The last gear of a model-car servo is also its output shaft. Heights start at the underside of the lower bearing.

- Lower bearing: 10 mm outside, 0 to 2.5, its bore on a fixed post. Upper bearing: 6 mm bore, 8.8 to 11.3, with a rubbing O-ring above.
- Driving pinion: 10 teeth, module 0.5, 20°, shift +0.4, 10.5 mm centres, teeth from 1.7 to 6.3; ratio 3.2:1. Above it, up to 8.5, a wheel comes within 3.46 mm of the shaft's axis.
- Horn: 23-tooth spline, 5.9 x 4 mm, ending at 16.6; M3 screw, 6 mm deep.
- Fixed stop faces at ±90°, 1.5 mm off the axis at their foot and leaning 1° toward it as they rise, from 4.9 mm outward, heights 6.2 to 8.8.
- Sensor coupler: 6.25 x 4.25 mm, round-ended, 2.1 high, just above the lower bearing.
- 2.06 N m, plus 103 N across the spline.
- 20,000 yearly.

Spline, stop, coupler pocket and bearing recess would take many cuts from bar, so the blank is metal injection moulded in 16MnCr5. Teeth are hobbed, the hole is tapped, and the bearing seats are ground after hardening.

There are 32 teeth, 4 mm wide, shifted by -0.4. They carry 2.06 / 0.008 = 258 N. The lower bearing sits in a recess under them, which saves height, with the coupler's pocket above it.

The 6.5 mm collar clears the neighbouring wheel by 0.2 mm. A stop lug 3 mm wide rises in one piece with collar and gear. It reaches 7.1 mm, enough to meet the stop faces but inside the tooth roots, so the hob passes.

Across the spline's 5.3 mm root and the M3 thread, full torque gives about 79 MPa of shear. A short cone between spline and journal leads the O-ring on.

The model, in build123d:

```python
"""Output gear. Its hub ends at z = 0, which is 0.1 mm above the underside of the lower bearing; the constants from 24.2 to 40.8 are heights from the servo's underside."""

import math
from collections import namedtuple
from build123d import *

DRAFT = 1
LEAD_IN = 0.3
PLAY = 0.1
Gear = namedtuple("Gear", "module teeth shift backlash")
PRESSURE_ANGLE, SHIFT, ROOT_ROUND = 20, 0.4, 0.38
OUTPUT_WHEEL = Gear(0.5, 32, -SHIFT, 0.01)
OUTPUT_W = 4
END_PLAY = 0.05
BEARING_BORE = 6
BEARING_D = 10
BEARING_W = 2.5
OUTER_RING_BORE = 8.8
RING_RELIEF, BEARING_PLAY, BEARING_PRESS, OUTPUT_FLOAT = 0.15, 0.01, 0.01, 0.2
LOWER_BEARING_Z, UPPER_BEARING_Z = 24.2, 33
OUTPUT_Z, OUTPUT_TEETH_Z, OUTPUT_TOP = 24.3, 26.1, 40.8  # hub and teeth
HUB_D, COLLAR_D, COLLAR_ROOT_R = 11.6, 6.5, 0.2
SPLINE_TEETH, SPLINE_D, SPLINE_ROOT_D, SPLINE_LAND, SPLINE_L, SPLINE_CHAMFER, SPLINE_DRAFT = 23, 5.9, 5.3, 0.15, 4, 0.45, 0.3  # 23T servo horn spline
SPLINE_RUN_OUT = 0.5  # a cone that leads the shaft seal onto the journal
HORN_SCREW_D, HORN_TAP_DEPTH, HORN_DRILL_D, HORN_DRILL_DEPTH, HORN_SINK_D = 3, 6, 2.5, 7.5, 3.4  # M3 horn screw
STOP_R = 7.1
STOP_W = 3
STOP_H = 2.6
POCKET_L = 6.2
POCKET_W = 4.2
POCKET_DEPTH = 2.2
ON_BASE = (Align.CENTER, Align.CENTER, Align.MIN)


def level(z):
    return Plane.XY.offset(z)


def tip_d(gear):
    return gear.module * (gear.teeth + 2 + 2 * gear.shift)


def root_d(gear):
    return gear.module * (gear.teeth - 2.5 + 2 * gear.shift)


def polar(radius, degrees):
    return radius * math.cos(math.radians(degrees)), radius * math.sin(math.radians(degrees))


def cone_height(d, point_angle=118):
    return d / 2 / math.tan(math.radians(point_angle / 2))


def half_tooth(gear, radius):
    """Half the angle that an involute tooth takes up at that radius."""
    alpha, pitch_r = math.radians(PRESSURE_ANGLE), gear.module * gear.teeth / 2
    there = math.acos(min(1, pitch_r * math.cos(alpha) / radius))
    thickness = gear.module * (math.pi / 2 + 2 * gear.shift * math.tan(alpha)) - gear.backlash
    return math.degrees(thickness / 2 / pitch_r + math.tan(alpha) - alpha - math.tan(there) + there)


def tooth_outline(gear, z=0, outside_d=None):
    """Spur teeth with one tooth on +X, topped at outside_d."""
    tip_r, root_r = (outside_d or tip_d(gear)) / 2, root_d(gear) / 2
    base_r = gear.module * gear.teeth / 2 * math.cos(math.radians(PRESSURE_ANGLE))
    foot_r, pitch = max(base_r, root_r + 1.5 * ROOT_ROUND * gear.module), 360 / gear.teeth
    flank = [(r, half_tooth(gear, r)) for r in (foot_r, 0.55 * foot_r + 0.45 * tip_r, tip_r)]
    root = flank[0][1] + math.degrees(max(ROOT_ROUND * gear.module, 0.7 * (foot_r - root_r)) / root_r)
    with BuildLine() as tooth:
        for side in (-1, 1):
            ThreePointArc(*[polar(r, side * half) for r, half in flank])
            TangentArc(polar(root_r, side * root), polar(foot_r, side * flank[0][1]), tangent=polar(1, side * (root - 90)))
        ThreePointArc(*[polar(tip_r, side * flank[2][1]) for side in (-1, 0, 1)])
        ThreePointArc(polar(root_r, root), polar(root_r, pitch / 2), polar(root_r, pitch - root))
    with BuildSketch(level(z)) as outline:
        make_face([edge.rotate(Axis.Z, k * pitch) for k in range(gear.teeth) for edge in tooth.edges()])
    return outline.sketch


def half_section(points):
    """A turned profile of (radius, z) points, to revolve about Z."""
    with BuildSketch(Plane.XZ) as section:
        with BuildLine():
            Polyline(*points, close=True)
        make_face()
    return section.sketch


def seat(d, depth, lead_in=LEAD_IN):
    """A blind seat from z = 0 up, with a lead-in at its mouth."""
    with BuildPart() as hole:
        revolve(half_section([(0, 0), (d / 2 + lead_in / 2, 0), (d / 2, lead_in), (d / 2, depth), (0, depth)]), Axis.Z)
    return hole.part


TEETH_FROM, TEETH_TO = OUTPUT_TEETH_Z - OUTPUT_Z, OUTPUT_TEETH_Z + OUTPUT_W - OUTPUT_Z
RECESS_DEPTH, COLLAR_TO, OUTPUT_L = LOWER_BEARING_Z + BEARING_W - OUTPUT_Z, UPPER_BEARING_Z - OUTPUT_Z - OUTPUT_FLOAT, OUTPUT_TOP - OUTPUT_Z
JOURNAL_D, SPLINE_FROM, POCKET_FROM = BEARING_BORE - BEARING_PLAY, OUTPUT_L - SPLINE_L, RECESS_DEPTH + RING_RELIEF


def spline():
    pitch, land, tip_r = 360 / SPLINE_TEETH, math.degrees(SPLINE_LAND / SPLINE_D), SPLINE_D / 2
    tooth = [(SPLINE_D, -land), (SPLINE_D, land), (SPLINE_ROOT_D, (pitch - land) / 2), (SPLINE_ROOT_D, (pitch + land) / 2)]
    with BuildPart() as part:
        with BuildSketch(level(SPLINE_FROM)):
            Polygon(*[polar(d / 2, k * pitch + at) for k in range(SPLINE_TEETH) for d, at in tooth], align=None)
        extrude(amount=SPLINE_L, taper=SPLINE_DRAFT)
        revolve(half_section([(tip_r - SPLINE_CHAMFER, OUTPUT_L), (tip_r + 1, OUTPUT_L), (tip_r + 1, OUTPUT_L - SPLINE_CHAMFER - 1)]), Axis.Z, mode=Mode.SUBTRACT)
        with Locations((0, 0, SPLINE_FROM)):
            Cone(JOURNAL_D / 2, SPLINE_ROOT_D / 2 - END_PLAY, SPLINE_RUN_OUT, align=ON_BASE)
    return part.part


def output_hollow(stock=0):
    """The lower bearing's recess, relieved over its inner ring, and the pocket for the coupler"""
    with BuildPart() as hollow:
        add(seat(BEARING_D - BEARING_PRESS - 2 * stock, RECESS_DEPTH, LEAD_IN + 2 * stock))
        Cylinder(OUTER_RING_BORE / 2, POCKET_FROM, align=ON_BASE)
        with BuildSketch(level(POCKET_FROM)):
            SlotOverall(POCKET_L, POCKET_W)
        extrude(amount=POCKET_DEPTH)
    return hollow.part


def stop_lug():
    """It ends inside the root circle, where the hob passes; its flanks have the draft of the fixed stop faces"""
    with BuildPart() as lug:
        with BuildSketch(Plane.XZ) as section:
            with Locations((0, TEETH_TO)):
                Trapezoid(STOP_W, STOP_H, 90 - DRAFT, align=(Align.CENTER, Align.MIN))
                Rectangle(2 * STOP_W, STOP_H, align=(Align.CENTER, Align.MAX))
            fillet([corner for corner in section.vertices() if abs(corner.Y - TEETH_TO) < PLAY and abs(corner.X) < STOP_W - PLAY], LEAD_IN)
        extrude(amount=-STOP_R)
        with BuildSketch(level(TEETH_TO)):
            Circle(STOP_R)
        extrude(amount=STOP_H, taper=DRAFT, mode=Mode.INTERSECT)
    return lug.part


def collar_root(gear):
    return gear.edges().filter_by(GeomType.CIRCLE).filter_by_position(Axis.Z, TEETH_TO, TEETH_TO).filter_by(lambda edge: edge.is_closed and edge.radius < HUB_D / 2)


sink, tap_end, drill_end = (HORN_SINK_D - HORN_SCREW_D) / 2, OUTPUT_L - HORN_TAP_DEPTH, OUTPUT_L - HORN_DRILL_DEPTH
with BuildPart() as gear:
    Cylinder(HUB_D / 2, TEETH_FROM, align=ON_BASE)
    extrude(tooth_outline(OUTPUT_WHEEL, TEETH_FROM), amount=OUTPUT_W)
    Cylinder(COLLAR_D / 2, COLLAR_TO, align=ON_BASE)
    fillet(collar_root(gear), COLLAR_ROOT_R)
    add(stop_lug())
    Cylinder(JOURNAL_D / 2, SPLINE_FROM, align=ON_BASE)
    add(spline())
    # Tapped hole for the horn screw
    revolve(half_section([(0, OUTPUT_L), (HORN_SINK_D / 2, OUTPUT_L), (HORN_SCREW_D / 2, OUTPUT_L - sink), (HORN_SCREW_D / 2, tap_end), (HORN_DRILL_D / 2, tap_end),
                          (HORN_DRILL_D / 2, drill_end), (0, drill_end - cone_height(HORN_DRILL_D))]), Axis.Z, mode=Mode.SUBTRACT)
    add(output_hollow(), mode=Mode.SUBTRACT)

result = gear.part
```
